- Holds a skin electrode in the inner cup of a prosthetic arm socket, presses it against the limb and keeps sweat from the electrics behind.
- Datum: the plane of the cup window's skin side, centred on the window.
- Electrode: 27 x 18 x 10 mm, corner radius 1.5 mm. It stands 0.5 mm proud of the datum toward the skin and reaches 9.5 mm behind it.
- Window in the printed nylon cup: 33.5 x 24.5 mm, corner radius 4.7 mm, with straight walls 4 mm deep behind the datum.
- The electrode must give with the muscle, and be replaceable.
- Its lead leaves from one end, 7.7 mm behind the datum. There is 10 mm of free depth behind the datum.
- Environment: warm skin, sweat, all-day wear.
- 800 a year.

The boot has to grip, seal and spring at once, so it is one piece of NBR, pressed in a mould that parts at the skin face.

An inner sleeve takes the electrode. Its opening is 26 x 17 mm, 0.5 mm tight on each side, so the electrode is held and sealed by stretch alone and can be pulled out. The sleeve is 1 mm thick and 7 mm high, which covers most of the 9.5 mm of electrode behind the datum and stops short of the lead.

An outer wall, 33.4 x 24.4 mm, 0.7 mm thick and 4 mm high, gives a bonding face over the full depth of the window.

Between them lies the web, a half-round fold 0.4 mm thick. Its groove faces the skin, 2 mm wide and 1 mm deep. It is the only link between sleeve and wall, so it must let the electrode move in and out with the muscle while the barrier stays closed. Walls and fold run straight out of the mould.

A flat web 1 mm thick and 1.2 mm wide, between a sleeve of 1.5 mm and a wall of 1 mm, is too stiff for that. It is 97 mm round, and in NBR of 50 Shore A (E 2.5 MPa, G 0.8 MPa) its bending, 140 N/mm, and its shear, 54 N/mm, together give about 39 N/mm. To push the electrode flush, by 0.5 mm, would take 19 N, or 40 kPa on the skin. The electrode also spreads the sleeve by 0.5 mm on each side, which would jam such a web into about 0.7 mm against the bonded wall.

So sleeve and wall are kept thin. That leaves 2 mm between them, or 1.5 mm with the electrode in. The fold takes up the sleeve's spread by bending. A flat web of 0.4 mm across the 1.5 mm would bend at 97 x 2.5 x 0.4³ / 1.5³ = 4.6 N/mm, and the fold is longer and so softer. To push the electrode flush then takes at most 2.3 N, or 5 kPa on the skin. Sweat gathers in the groove, so it has to be wiped out with the cup.

The model, in CadQuery:

```python
"""Electrode boot. It seals the cup's window, and its thin fold springs the electrode against the skin. x points away from the skin."""

import cadquery as cq

ELECTRODE = (10, 27, 18)
BOOT_RIM = 3.2
BOOT_HIGH = 4
BOOT_WALL = 0.7
SLEEVE_RIM = 0.5  # the sleeve's outside, before the electrode spreads it
FOLD_THICK = 0.4
FOLD_R = (BOOT_RIM - BOOT_WALL - SLEEVE_RIM) / 2  # its groove fills the gap between sleeve and wall
FOLD_MID = SLEEVE_RIM + FOLD_R


def electrode_prism(by, high):
    """The electrode's rounded outline, grown by `by` and extruded along x."""
    _, width, height = ELECTRODE
    return (
        cq.Workplane("YZ")
        .rect(width + 2 * by, height + 2 * by)
        .extrude(high)
        .edges("|X")
        .fillet(1.5 + by)
    )


def fold(r):
    """A half-round ridge midway between sleeve and wall. A narrow flat on its crest parts the two fillets."""
    return (
        electrode_prism(FOLD_MID + r, r)
        .cut(electrode_prism(FOLD_MID - r, r))
        .faces(">X")
        .edges()
        .fillet(0.9 * r)
    )


boot = (
    electrode_prism(BOOT_RIM, BOOT_HIGH)
    .cut(electrode_prism(BOOT_RIM - BOOT_WALL, BOOT_HIGH))
    .union(fold(FOLD_R + FOLD_THICK))
    .union(electrode_prism(SLEEVE_RIM, 7))
    .cut(fold(FOLD_R))  # the groove on the skin side
    .cut(electrode_prism(-0.5, 7))
)

result = boot
```
